A mower's engine stands on a 3 mm sheet steel deck, which hangs from four points. The sheet alone would shake, so two of these parts stiffen it lengthwise, one on each side of the engine.

Datum: deck top, with y rearward and the crankshaft at y 5, in mm.
- The deck's top runs from y −320 to 330.
- Between engine and regulator there is a free strip from 92 to 108 mm off the centre line.
- The silencer's underside is 34 mm above the deck.
- Two crosswise ribs, 5 mm thick and 28 high, tie the hanging points together at y −179 and 107. They must cross this part.
- Engine and generator weigh about 18 kg together. The crankshaft turns at 3,200 rpm, and the deck must not resonate there.
- 600 a year.

3,200 rpm is 53 Hz, and the deck's lowest frequency has to stay above it. Height does most for stiffness, and the silencer limits it to 34 mm. I take 28 mm, which leaves 6 mm of air under the silencer and matches the crosswise ribs. With all ribs welded in I estimate 75 Hz, to be tested on the first deck.

The rib is laser cut from 5 mm S235 plate, upright, so it fits the narrow strip. It runs from y −215 to 315, past both crosswise ribs. Its ends slope down to 6 mm, so the stiffness doesn't stop abruptly in the thin sheet.

At the crossings it has slots 5.2 mm wide, cut from the top to half its height. The other ribs drop into them. Two 20 mm tabs, at y −120 and 250, stand in the deck, so the rib needs no measuring before it is welded.

CAD program (build123d, mm):

```python
"""Long rib. Its x is the machine's y; the cross ribs are halved into it."""

import math
from build123d import *

TAB_L, TAB_PLAY = 20, 0.2  # welded plates stand in slots by their tabs
PIVOT_Z, PIVOT_YS = 325, (-278, 8)
ARM = 118
ARM_UP = 33
DECK_T = 3
DECK_RIB_T = 5
DECK_RIB_H = 28
LONG_RIB_ENDS = (-215, 315)
LONG_RIB_TABS = (-120, 250)


def polar(r, angle, about=(0, 0)):
    return about[0] + r * math.cos(math.radians(angle)), about[1] + r * math.sin(math.radians(angle))


def rounded(corners):
    """A face through corners (x, y) or (x, y, radius)."""
    points, edges, ends = [Vector(*c[:2]) for c in corners], [], []
    for k, corner in enumerate(corners):
        p, r = points[k], corner[2] if len(corner) > 2 else 0
        a, b = (points[k - 1] - p).normalized(), (points[(k + 1) % len(points)] - p).normalized()
        half = math.radians(a.get_angle(b)) / 2
        reach = r / math.tan(half)
        ends.append((p + a * reach, p + b * reach))
        if r:
            edges.append(Edge.make_three_point_arc(ends[-1][0], p + (a + b).normalized() * (r / math.sin(half) - r), ends[-1][1]))
    edges += [Edge.make_line(ends[k - 1][1], ends[k][0]) for k in range(len(ends)) if (ends[k - 1][1] - ends[k][0]).length > 1e-6]
    face = Face(Wire(edges))
    return face if face.normal_at().Z > 0 else Face(Wire([e.reversed() for e in face.outer_wire().order_edges()[::-1]]))


HANGER_PINS = [polar(ARM, ARM_UP, (y, PIVOT_Z)) for y in PIVOT_YS]

(front, rear), high = LONG_RIB_ENDS, DECK_RIB_H
with BuildPart() as rib:
    with BuildSketch():
        add(rounded([(front, 0), (rear, 0), (rear, 6), (rear - high, high, 10), (front + high, high, 10), (front, 6)]))
        with Locations(*[(y, -DECK_T / 2) for y in LONG_RIB_TABS]):
            Rectangle(TAB_L, DECK_T)
        with Locations(*[(y, high) for y, _ in HANGER_PINS]):
            Rectangle(DECK_RIB_T + TAB_PLAY, high + TAB_PLAY, mode=Mode.SUBTRACT)
    extrude(amount=DECK_RIB_T / 2, both=True)

result = rib.part
```
